This block carries two dosing tubes across a rover. Datum: the lead screw's axis, at the block's middle.

- Travel: at least 250 between stops 302 apart.
- Nut: body 10.2 x 11.5, flange 22 x 3.5, M3 screws on a 16 circle.
- Guide rod: 8 mm, 23 ahead, level with the screw, with two ball bushes 15 x 17.
- Rail's runner block: 39.9 x 20, 24 behind. Its face is 5.8 up, with four M3 threads 3 deep, spaced 16 x 15.
- Tool cradle: bears from below at 13 down. Its cheeks are 72.1 apart, each with an M4 screw, the front one 8.5 up, the rear one 4 down.
- End sensors for metal, 1 mm range: faces 12.5 up, 8.5 ahead, 10 inside each stop.
- Load: 30 N, any way, 281 below; thrust up to 100 N.
- Outdoors; 60 a year.

Bores for nut and bushes must lie parallel to the runner's seat, so everything is milled in one block of 6061-T6, 40 x 72 x 25, then anodised with the seats masked. At 40 long it leaves 262 of travel.

The tubes' push makes 30 x 0.281 = 8.4 N m. The runner block takes it, so it sits on a flat step, with four M3 screws from below. Their heads are sunk 5.3, which puts a 16 mm screw 2.5 into the 3 mm threads.

The bush bore is 15.02, room for retaining compound, and leaves 4.5 mm of metal above. The front cradle thread sits high because, at screw level, it would break into that bore.

The nut's flange hides in a 7 mm recess, and behind a 14 mm web the block is hollowed to 20. The recess ends before the sensor's spot. The top, at 12, passes the sensors with 0.5 mm.

CAD program (FreeCAD, mm):

```python
"""Front carriage. x runs along the lead screw, y rearward, z up. Where sizes are given for two carriages, the first are this one's (k = 0); the rear one is not built here."""

import math
import FreeCAD as App
import Part
from FreeCAD import Vector

CLEAR = {2: 2.2, 3: 3.4, 4: 4.5, 5: 5.5, 6: 6.6}  # clearance holes by thread
TIGHT = 0.02  # added to the bush's diameter for its bore
PROFILE = 25
RAIL_Z = 397.5
SHEET = 1.2
FLOOR_Z = RAIL_Z - PROFILE / 2  # its upper face
UNDER_Z = FLOOR_Z - SHEET
SLIDE_Z = 365
BEAM_T = 3
SLIDE_TOP = UNDER_Z - BEAM_T - SLIDE_Z
ROD_Y = -23
TRACK_Y = 24
TRACKS_Y = ((TRACK_Y,), (-TRACK_Y, TRACK_Y))  # one behind the front slide's screw takes the tubes' moment
RUNNER_HOLES = ((16, 15), (10, 15))
RUNNER_W = 20
RUNNER_TOP = 10
RUNNERS_X = ((0,), (-15.5, 15.5))
NUT_BODY = 10.2
NUT_PCD = 16
NUT_RECESS = 23
BLOCK_L, BLOCK_W, BLOCK_TOP, BLOCK_DROP, BLOCK_RECESS = (40, 60), 72, 12, 13, 7
BLOCK_HOLLOW, BLOCK_WEB = 20, 14  # behind the nut
BLOCK_EAR = 3
BUSH_D = 15
CRADLE_SCREWS_Z = ((8.5, -4), (-4, -4))  # in the front and rear cheek of each
X, Y, Z = Vector(1, 0, 0), Vector(0, 1, 0), Vector(0, 0, 1)

TAP_DEEP = 9  # of the nut's blind M3 threads
DRILL_DEEP = 11
NUT_SEATS_X = [length / 2 - BLOCK_RECESS for length in BLOCK_L]
CRADLE_TAP, CRADLE_DRILL = 7.2, 8.4
WING, WING_STEP, RUNNER_SINK = SLIDE_TOP - RUNNER_TOP, TRACK_Y - RUNNER_W / 2 - 0.5, 5.3  # where the runner blocks sit on a carriage
RUNNER_SCREWS = [[(x + i * along / 2, y + j * across / 2) for y in ys for x in xs for i in (-1, 1) for j in (-1, 1)] for xs, ys, (along, across) in zip(RUNNERS_X, TRACKS_Y, RUNNER_HOLES)]
HOLLOWS = [length - BLOCK_RECESS - BLOCK_WEB for length in BLOCK_L]
BLOCK_WIDTHS = (BLOCK_W, BLOCK_W + 2 * BLOCK_EAR)


def carriage(k):
    """A block with the seats of the lead screw's nut and of the runner blocks, and a thread for each cheek of its cradle."""
    length, width, height = BLOCK_L[k], BLOCK_WIDTHS[k], BLOCK_DROP + BLOCK_TOP
    block = Part.makeBox(length, width, height, Vector(-length / 2, -width / 2, -BLOCK_DROP))
    block = block.cut(Part.makeCylinder(BLOCK_HOLLOW / 2, HOLLOWS[k], Vector(-length / 2, 0, 0), X))
    block = block.cut(Part.makeBox(2 * BLOCK_RECESS, NUT_RECESS, 4 * BLOCK_TOP, Vector(NUT_SEATS_X[k], -NUT_RECESS / 2, -2 * BLOCK_TOP)))
    block = block.cut(Part.makeCylinder(NUT_BODY / 2 + 0.05, 2 * length, Vector(-length, 0, 0), X))
    for y in (-NUT_PCD / 2, NUT_PCD / 2):
        seat = Vector(NUT_SEATS_X[k], y, 0)
        block = block.cut(Part.makeCylinder(3 / 2, TAP_DEEP, seat, -X))  # M3
        block = block.cut(Part.makeCylinder(2.5 / 2, DRILL_DEEP, seat, -X))
    for way, z in zip((-1, 1), CRADLE_SCREWS_Z[k]):
        cheek = Vector(0, way * BLOCK_W / 2, z)
        block = block.cut(Part.makeCylinder(4 / 2, CRADLE_TAP, cheek, Y * -way))  # M4
        block = block.cut(Part.makeCylinder(3.3 / 2, CRADLE_DRILL, cheek, Y * -way))
    wing_w = BLOCK_W - 2 * WING_STEP
    for y in TRACKS_Y[k]:
        block = block.cut(Part.makeBox(length, wing_w, BLOCK_TOP, Vector(-length / 2, math.copysign(BLOCK_W / 2, y) - wing_w / 2, WING)))
    for x, y in RUNNER_SCREWS[k]:
        under = Vector(x, y, -BLOCK_DROP)
        block = block.cut(Part.makeCylinder(6 / 2, RUNNER_SINK, under, Z))
        block = block.cut(Part.makeCylinder(CLEAR[3] / 2, height, under, Z))
    return block


blank = carriage(0)
bore = Part.makeCylinder((BUSH_D + TIGHT) / 2, 2 * BLOCK_L[0], Vector(-BLOCK_L[0], ROD_Y, 0), X)  # room for retaining compound

result = blank.cut(bore).removeSplitter()
Part.show(result)
```
